The hollow base of a small robot arm is closed from below by a flat plate. This part keeps hose water out of that joint. Positions are in mm from the arm's vertical axis, x forward.

- Plate outline: R84 about the axis, running through R10 hollows into a rear part 116 wide that ends at x = -141 with R8.5 corners.
- The casting's seat reaches inward to R81 about the axis. In the rear part its opening is 112 wide and ends at x = -139.
- Eight M3 screws: (67.5, ±39), (0, ±78), (-78, ±52.5), (-133, ±50). Each has a casting boss of R6.
- Round each screw a metal land Ø5.2 stands 1 high and sets the gap between plate and seat.
- The plate comes off for service.
- 0 to 45 °C; 400 a year.

The lands fix the gap at 1 mm, so the gasket has to be thicker than that and soft enough for small screws and a thin plate. I take closed-cell foam, 1.5 thick. It is squeezed by a third and takes up no water. Laser cutting needs no tool at 400 a year.

The outside follows the plate. The rim is 4 wide: the seat is only about 2 wide at the rear and 3 round the front, so the foam covers it and overhangs a little inward. Only at the two hollows, where the seat widens to 5, does up to 1 mm of it stay bare inside the foam; there the rim bears on its full width.

At each screw the rim swells to a tab of R6, matching the boss above it. The hole there is Ø5.5, which clears the Ø5.2 land so that no foam is caught on top of it. That leaves about 3 mm of foam inside each land. At least 3 mm also remains outside, so all eight holes stay closed and the seal line is unbroken.

The part in FreeCAD (millimetres):

```python
"""Bottom gasket. z = 0 lies on the casting's seat, and +z points down in the arm."""

import math
import FreeCAD as App
import Part
from FreeCAD import Vector

GASKET = 1.5  # closed-cell sponge
LAND, LAND_PLAY = {3: 5.2, 4: 6.5}, 0.3  # each cover is screwed down on lands as high as its fitted gasket: M3 to 0.6 N m, M4 to 1.5

BOTTOM = [(0, 0, 84), (-66.5, 68.5, -10), (-132.5, 49.5, 8.5), (-132.5, -49.5, 8.5), (-66.5, -68.5, -10)]
BOTTOM_BOSS = 6
BOTTOM_HOLES = [(x, way * y) for x, y in ((67.5, 39), (0, 78), (-78, 52.5), (-133, 50)) for way in (1, -1)]


def tangent_arcs(circles, grow=0):
    """The arcs of the outline that runs anticlockwise round the circles, three points each; straight tangents join them."""
    ways = [math.atan2(b[1] - a[1], b[0] - a[0]) - math.acos((a[2] - b[2]) / math.dist(a[:2], b[:2])) for a, b in zip(circles, circles[1:] + circles[:1])]
    arcs = []
    for k, (x, y, r) in enumerate(circles):
        turn = (ways[k] - ways[k - 1]) % math.tau - (math.tau if r < 0 else 0)
        arcs.append([Vector(x + (r + grow) * math.cos(ways[k - 1] + f * turn), y + (r + grow) * math.sin(ways[k - 1] + f * turn), 0) for f in (0, 0.5, 1)])
    return arcs


def outline(circles, grow=0):
    arcs = tangent_arcs(circles, grow)
    edges = []
    for arc, following in zip(arcs, arcs[1:] + arcs[:1]):
        edges.append(Part.Arc(*arc).toShape())
        edges.append(Part.LineSegment(arc[2], following[0]).toShape())
    return Part.Face(Part.Wire(edges))


def opening(circles, grow=0):
    return outline(circles, grow).extrude(Vector(0, 0, GASKET))


GASKET_RIM = 3  # the least width


def round_lands(holes, d):
    """A hole for each land."""
    return [Part.makeCylinder((d + LAND_PLAY) / 2, GASKET, Vector(x, y, 0)) for x, y in holes]


window = opening(BOTTOM, -GASKET_RIM - 1).cut([Part.makeCylinder(BOTTOM_BOSS, GASKET, Vector(x, y, 0)) for x, y in BOTTOM_HOLES])

result = opening(BOTTOM).cut(window).cut(round_lands(BOTTOM_HOLES, LAND[3]))
Part.show(result)
```
